We need the outside of a left artificial foot for walking and swimming, 50 a year. It covers a springy keel and must slip off for rinsing.

Measure from the floor under the pylon, which leans back 3 degrees. The sizes of keel and sleeve below run along the pylon and square to it, so they lean with it. The keel's flat blade lies just above the sole, from 49 mm behind to 146 ahead, 38 wide at the arch and 58 at the ball. On it stands a U-shaped spring, 36 wide, whose round back (radius 21, outer edges bevelled by 5) reaches 41 behind and 57 up. Its lower arm runs to 90 ahead and its upper arm to 56, and two bolts, 64 and 81 ahead, stand 38.5 up. A 40 mm collar rises from the spring and tilts up to 9 degrees in use.

A 2 mm rubber sole is cemented underneath. It has a 5 mm weep hole under the arch, 68 ahead and 26 to the outer side. A sleeve on the pylon comes down to 72.5 mm. The foot should look natural, take a sandal's strap, stay within 285 by 100 mm, and not hold water.

The shell carries no structure, only shape, so it is self-skinning polyurethane foam, poured into a two-part mould. The hollow is open below so that the core draws.

A recess follows the blade with 0.5 mm of play above it. Ledges over the blade's toe and tail then hold the shell without glue, and soft foam lets them be levered off at the heel. The pocket for the spring's back has 1.5 mm of play and follows its bevels, which leaves more foam at the sides of the heel.

The top ends at 70 mm along the pylon, below the lowered sleeve, with its rim rounded by 1.5. The ankle opening is about 54 by 91 mm there, longest fore and aft, where the collar tilts most.

Water enters at the ankle and leaves through an 11 mm drain, low on the outer side, which a side pin forms in the mould. The drain's lower edge is 12.5 mm above the floor and the sole's top 2 mm at the heel, so 10.5 mm of water is left to the sole's weep. Under the arch the weep lies 4 mm higher than heel and ball, so it takes only the upper 6.6 mm, and a few millilitres stay there beside the blade until the shell is slipped off. That misses the brief, for the foot still holds water. The sole needs four more 5 mm weeps, one on each side of the blade at heel and ball: 16 ahead and 23 to either side, and 120 ahead, 34 to the outer side and 28 to the inner. The floor shuts them while the foot stands, and they drain as it swings. The big toe is split off for the strap, and all five toes have nails.

The part in build123d (millimetres):

```python
"""Foot shell. Polyurethane foam with a skin. It floods through the ankle and empties through the drain and the sole's weep."""

import functools
import math
from build123d import *

LEAN = 3  # barefoot, the foot's heel rise leans the leg back
LEG = Rot(-LEAN, 0, 0)
SOLE_T = 2
SOLE_R = 175  # toe spring, arch and the run-in of the heel
BALL_Y, ARCH_Y = -120, -68
OUTER_RIBS = [
    [(0, 50, -3), (0, 58, 2), (0, 62, 13), (0, 62, 25), (0, 60, 35), (0, 54, 45), (0, 51, 54), (0, 51, 66), (0, 51, 80)],  # back of the heel
    [(19, 44, -3), (24, 50, 2), (27, 54, 13), (27, 53, 25), (25, 51, 35), (22, 46, 45), (22, 44, 54), (22, 43, 66), (21, 43, 80)],
    [(25, 18, -3), (32, 19, 2), (34, 20, 13), (34, 20, 24), (33, 20, 34), (28, 19, 44), (39, 16, 54), (33, 17, 66), (33, 17, 80)],  # ankle bone, with the hollow under it
    [(26, -25, -3), (32, -25, 2), (35, -25, 12), (35, -25, 23), (34, -24, 33), (34, -22, 42), (34, -18, 52), (33, -14, 65), (32, -10, 80)],
    [(32, -72, -3), (39, -72, 2), (42, -72, 11), (42, -72, 19), (40, -70, 26), (38, -66, 33), (34, -56, 43), (30, -40, 61), (27, -26, 80)],
    [(44, -120, -3), (49, -120, 2), (52, -120, 8), (52, -120, 15), (47, -118, 19), (42, -112, 24), (34, -88, 36), (25, -57, 58), (21, -34, 80)],  # ball
    [(47, -162, -3), (48, -162, 5), (49, -162, 10), (48, -161, 17), (47, -150, 19), (44, -135, 21), (31, -100, 34), (19, -66, 58), (16, -39, 80)],
]
TOE_RIBS = [
    [(41, -168, -3), (41, -168, 6), (41, -169, 12), (41, -168, 19), (41, -157, 21), (38, -143, 23), (24, -106, 36), (14, -71, 58), (11, -42, 80)],  # little toe
    [(29, -179, -3), (29, -179, 9), (29, -180, 15), (29, -179, 23), (28, -167, 26), (27, -152, 28), (15, -110, 37), (8, -75, 58), (6, -44, 80)],
    [(16, -187, -3), (16, -187, 11), (16, -188, 18), (16, -187, 27), (15, -175, 30), (15, -157, 31), (6, -112, 38), (2, -77, 58), (1, -45, 80)],
    [(2, -193, -3), (2, -193, 13), (2, -194, 20), (2, -193, 30), (2, -179, 32), (2, -159, 32), (-3, -113, 39), (-4, -78, 58), (-4, -45, 80)],
    [(-18, -196, -3), (-18, -196, 14), (-18, -197, 22), (-18, -195, 32), (-18, -180, 34), (-18, -158, 32), (-14, -112, 39), (-11, -77, 58), (-10, -44, 80)],  # big toe
]
INNER_RIBS = [
    [(-32, -195, -3), (-32, -195, 14), (-32, -196, 22), (-31, -193, 31), (-30, -179, 33), (-29, -156, 32), (-24, -110, 37), (-19, -73, 58), (-16, -41, 80)],
    [(-35, -174, -3), (-37, -174, 7), (-38, -174, 16), (-38, -173, 23), (-37, -165, 27), (-36, -146, 27), (-32, -104, 33), (-25, -66, 56), (-22, -36, 80)],
    [(-34, -122, -3), (-40, -122, 2), (-43, -122, 10), (-43, -122, 18), (-41, -120, 22), (-39, -112, 26), (-35, -86, 35), (-30, -52, 58), (-28, -28, 80)],  # ball
    [(-23, -55, -3), (-27, -55, 3), (-30, -55, 13), (-31, -55, 22), (-32, -54, 30), (-32, -50, 38), (-33, -42, 48), (-33, -26, 63), (-33, -9, 80)],  # arch
    [(-25, 16, -3), (-31, 17, 2), (-33, 18, 13), (-33, 18, 24), (-33, 18, 34), (-32, 18, 44), (-35, 16, 56), (-34, 16, 66), (-33, 17, 80)],  # ankle bone
    [(-19, 44, -3), (-24, 50, 2), (-27, 54, 13), (-27, 53, 25), (-25, 51, 35), (-23, 46, 45), (-22, 44, 54), (-22, 43, 66), (-21, 43, 80)],
]
NOTCHES = [5, 6, 7, 28]  # how far the foot is cleft between the toes; the big toe is split off for a sandal's strap
CREASE = [(1, 0), (1, 0), (1, 1), (1, 5), (0.65, 5.5), (0.05, 0), (0, 0), (0, 0), (0, 0)]  # along a rib: share of the notch, depth of the crease
CREASE_SECTION = [(0.24, 0), (0.39, 0.3), (0.44, 1), (0.56, 1), (0.61, 0.3), (0.76, 0)]  # share of the way to the next toe, share of the depth
NAILS = [(41, -162, 6, 6), (28, -173, 7, 7), (15, -181, 8, 8), (2, -187, 8, 8), (-24, -186, 15, 14)]  # x, y, width, length
NAIL_DEPTH = 0.8
FOOT_TOP, FOOT_RIM_R = 70, 1.5
FOOT_ROOM = [  # open below, so that its core draws; with its sole cemented on, the shell is one slip-on cover
    (-2, 46, -137, 0, 20, 25, 28, 38, 36, -20, -25, -26, -30, -29),
    (11, 45, -136, -1, 19, 24, 27, 36, 34, -19, -24, -25, -29, -28),
    (19, 44, -135, -3, 18, 23, 26, 33, 29, -18, -23, -24, -27, -26),
    (26, 44, -131, -5, 18, 22, 25, 27, 21, -18, -22, -23, -24, -23),
    (32, 43, -114, -5, 17, 22, 23, 23, 18, -17, -22, -22, -22, -20),
    (41, 42, -96, -4, 16, 21, 22, 21, 16, -16, -21, -21, -21, -18),
    (59, 40, -64, -2, 15, 21, 21, 21, 15, -15, -21, -21, -21, -16),
]
BLADE_PLAY, BEND_PLAY = 0.5, 1.5  # ledges over the blade's toe and tail hold the shell; a shoehorn levers it off at the heel
OPENING = [(53, -26, 26, -47, 42), (80, -28, 28, -49, 44)]  # at the ankle: z, x from and to, y from and to
DRAIN_D, DRAIN_Y, DRAIN_Z = 11, -43, 18
KEEL_TOP, KEEL_W = 57, 36
BEND_Y = 20
BEND_Z = 15
BEND_BEVEL, BEVEL_SHIFT = 5, 7  # bevels behind the bend leave room for the shell's heel; their centre lies forward, so that they run out before the arms
LOWER_ARM_Y = -90
PAD_Z, PAD_Y = 12, -30  # the arm lies on the blade in front of PAD_Y
BEND_R = (KEEL_TOP - BEND_Z) / 2
CUSHION_T = 4
SOLE_BLADE = [  # x, y, radius; the tail reaches under the point of heel strike
    (19, 49, 17), (22, 8, 60), (18, -62, 60), (33, -108, 30), (26, -146, 20), (-23, -146, 16), (-26, -108, 30), (-18, -62, 60), (-22, 8, 60), (-19, 49, 17),
]
SOLE_BLADE_TOP = [(58, 8), (30, BEND_Z - CUSHION_T), (2, BEND_Z - CUSHION_T), (PAD_Y, PAD_Z), (LOWER_ARM_Y - 3, PAD_Z), (-124, 2.5), (-152, -0.5)]
SOLE_BLADE_BLEND = 30
SWELL_TURN = 60
SWELL_SPREAD = 50


def even(rows, count):
    """Rows at even steps, on curves that pass through the given rows and never overshoot them."""
    steps = [max(abs(v - u) for u, v in zip(a, b)) for a, b in zip(rows, rows[1:])]
    rates = [[(v - u) / h for u, v in zip(a, b)] for a, b, h in zip(rows, rows[1:], steps)]
    slopes = [rates[0], *([2 * p * q / (p + q) if p * q > 0 else 0 for p, q in zip(a, b)] for a, b in zip(rates, rates[1:])), rates[-1]]
    out = []
    for i in range(count):
        s, k = i * sum(steps) / (count - 1), 0
        while k < len(steps) - 1 and s > steps[k]:
            s, k = s - steps[k], k + 1
        t, h = s / steps[k], steps[k]
        out.append([(1 + 2 * t) * (1 - t) ** 2 * a + t * (1 - t) ** 2 * h * p + t * t * (3 - 2 * t) * b + t * t * (t - 1) * h * q
                    for a, b, p, q in zip(rows[k], rows[k + 1], slopes[k], slopes[k + 1])])
    return out


def loop(points):
    """A smooth closed curve through the points."""
    return Edge.make_spline([Vector(p) for p in points], periodic=True, parameters=list(range(len(points) + 1)))


def hump(value, middle, spread):
    """1 at the middle, and fading smoothly to 0 at spread on either side."""
    return math.cos(math.pi / 2 * (value - middle) / spread) ** 2 if abs(value - middle) < spread else 0


def level(z, x0, x1, y0, y1, swell=0):
    """An oval at height z. A swell fills it out at SWELL_TURN, counted from the outer side round the back."""
    turns = [k * math.pi / 8 for k in range(10, 26)]
    swells = [2 * swell * hump(math.degrees(t) % 360 - 90, SWELL_TURN, SWELL_SPREAD) for t in turns]
    return Face(Wire(loop([((x0 + x1 + (x1 - x0 + s) * math.sin(t)) / 2, (y0 + y1 - (y1 - y0 + s) * math.cos(t)) / 2, z) for t, s in zip(turns, swells)])))


def foot_level(z, back, front, front_x, *sides):
    ys = [back + (front - back) * (1 - math.cos(k * math.pi / 6)) / 2 for k in range(1, 6)]
    outer, inner = zip(sides[:5], ys), zip(sides[:4:-1], ys[::-1])
    return Face(Wire(loop([(x, y, z) for x, y in [(0, back), *outer, (front_x, front), *inner]])))


def faired(polygon, steps):
    """Points on the cubic spline of a control polygon, from its first corner to its last."""
    p = [Vector(c) for c in polygon]
    p = [p[0] * 2 - p[1], *p, p[-1] * 2 - p[-2]]
    point = lambda k, t: (p[k] * (1 - t) ** 3 + p[k + 1] * (3 * t**3 - 6 * t * t + 4) + p[k + 2] * (3 * (t + t * t - t**3) + 1) + p[k + 3] * t**3) / 6
    return [*(point(k, i / steps) for k in range(len(polygon) - 1) for i in range(steps)), p[-2]]


def rounded(corners):
    """A face through corners (x, y, radius)."""
    with BuildSketch(mode=Mode.PRIVATE) as sketch:
        with BuildLine():
            FilletPolyline(*[c[:2] for c in corners], radius=[c[2] for c in corners], close=True)
        make_face()
    return sketch.sketch


def sole_line(lift):
    """The side line, from heel to toes, that runs lift above the sole's underside: x is the leg's y, and y its z."""
    bend = math.degrees(math.asin((ARCH_Y - BALL_Y) / 2 / SOLE_R))
    with BuildLine(mode=Mode.PRIVATE) as line:
        heel = Line((80, lift), (2 * ARCH_Y - BALL_Y, lift))
        rise = JernArc(heel @ 1, heel % 1, SOLE_R - lift, -bend)
        arch = JernArc(rise @ 1, rise % 1, SOLE_R + lift, 2 * bend)
        JernArc(arch @ 1, arch % 1, SOLE_R - lift, -bend - 30)
    return line.wire()


@functools.cache
def under_sole(lift):
    line = sole_line(lift)
    with BuildPart() as below:
        with BuildSketch(Plane.YZ):
            with BuildLine():
                add(line)
                Polyline(line @ 1, ((line @ 1).X, -30), ((line @ 0).X, -30), line @ 0)
            make_face()
        extrude(amount=80, both=True)
    return below.part


def between(before, a, b, after, t):
    """The point at share t from a to b, on a smooth curve through all four."""
    before, a, b, after = (Vector(p) for p in (before, a, b, after))
    return a + (b - a) * t + ((b - a) * (2 * t - 1) + ((b - before) * (1 - t) - (after - a) * t) / 2) * t * (1 - t)


def foot_ribs():
    """All ribs round the foot, with those of the creases between the toes."""
    ribs, front = list(OUTER_RIBS), [OUTER_RIBS[-1], *TOE_RIBS, INNER_RIBS[0]]
    for k, notch in enumerate(NOTCHES):
        ribs.append(TOE_RIBS[k])
        for across, deep in CREASE_SECTION:
            ribs.append([between(*four, across) + Vector(0, back * notch, -down) * deep for *four, (back, down) in zip(*front[k:k + 4], CREASE)])
    return [*ribs, TOE_RIBS[-1], *INNER_RIBS]


@functools.cache
def foot_skin():
    rings = zip(*[faired(rib, 3) for rib in foot_ribs()])
    last = Solid.make_loft([Wire(loop([(p[k - 1] + p[k] * 4 + p[(k + 1) % len(p)]) / 6 for k in range(len(p))])) for p in rings])
    below = under_sole(SOLE_T)
    with BuildPart() as nails:
        with BuildSketch(Plane.XY.offset(SOLE_T)):
            for x, y, wide, long in NAILS:
                with Locations((x, y)):
                    RectangleRounded(wide, long, 0.4 * min(wide, long))
        extrude(amount=FOOT_TOP)
        add(Pos(0, 0, -NAIL_DEPTH) * last, mode=Mode.SUBTRACT)
    with BuildPart() as skin:
        add(last)
        add(nails.part, mode=Mode.SUBTRACT)
        add(below, mode=Mode.SUBTRACT)
        split(bisect_by=Plane(LEG).offset(FOOT_TOP), keep=Keep.BOTTOM)
        fillet(skin.faces().sort_by(Axis.Z)[-1].edges(), FOOT_RIM_R)
    return skin.part


def bend_bevels(y, z, play=0):
    """The level section of both bevels behind a bend with its centre at y, z, and the axis that they run round."""
    side, back, deep = KEEL_W / 2 + play, y + BEND_R + play, BEND_BEVEL + play / 2
    with BuildSketch(Plane.XY.offset(z), mode=Mode.PRIVATE) as section:
        Polygon((side + 1, back - deep - 1), (side + 1, back + 1), (side - deep - 1, back + 1), align=None)
        mirror(about=Plane.YZ)
    return section.sketch, Axis((0, y - BEVEL_SHIFT, z), (1, 0, 0))


def foot_room():
    """The hollow, with a recess that fits the sole blade and a pocket for the spring's bend."""
    above, plan, bend = LEG * Pos(0, 0, BLADE_PLAY) * above_blade(), rounded(SOLE_BLADE), (LEG * Pos(0, BEND_Y, BEND_Z + BEND_R)).position
    with BuildPart() as recess:
        with BuildSketch(Plane.XY.offset(-1)):
            add(plan)
            offset(amount=2 * BLADE_PLAY)
        extrude(amount=2 * PAD_Z)
        add(above, mode=Mode.SUBTRACT)
    bevels, axis = bend_bevels(bend.Y, bend.Z, BEND_PLAY)
    with BuildPart() as pocket:
        with BuildSketch(Plane.YZ):
            with Locations((bend.Y, bend.Z)):
                Circle(BEND_R + BEND_PLAY)
                Rectangle(2 * (BEND_R + BEND_PLAY), bend.Z, align=(Align.CENTER, Align.MAX))
        extrude(amount=KEEL_W / 2 + BEND_PLAY, both=True)
        revolve(bevels.faces(), axis, 90, mode=Mode.SUBTRACT)
        extrude(bevels, bend.Z, (0, 0, -1), mode=Mode.SUBTRACT)
    with BuildPart() as room:
        add(Solid.make_loft([foot_level(*row).outer_wire() for row in even(FOOT_ROOM, 16)]))
        add(recess.part)
        add(pocket.part)
    return room.part


def ankle_opening():
    return Solid.make_loft([level(*row).outer_wire() for row in OPENING])


def drain(length):
    return Solid.make_cylinder(DRAIN_D / 2, length, Plane((15, DRAIN_Y, DRAIN_Z), z_dir=(1, 0, 0)))


def sole_blade_top():
    with BuildLine(mode=Mode.PRIVATE) as line:
        FilletPolyline(*SOLE_BLADE_TOP, radius=SOLE_BLADE_BLEND)
    return line.wire()


def above_blade():
    top = sole_blade_top()
    with BuildPart(mode=Mode.PRIVATE) as above:
        with BuildSketch(Plane.YZ):
            with BuildLine():
                add(top)
                Polyline(top @ 1, ((top @ 1).X, KEEL_TOP), ((top @ 0).X, KEEL_TOP), top @ 0)
            make_face()
        extrude(amount=50, both=True)
    return above.part


skin, room = foot_skin(), foot_room()
with BuildPart() as shell:
    add(skin)
    for hollow in (room, ankle_opening(), drain(40)):
        add(hollow, mode=Mode.SUBTRACT)

result = shell.part
```
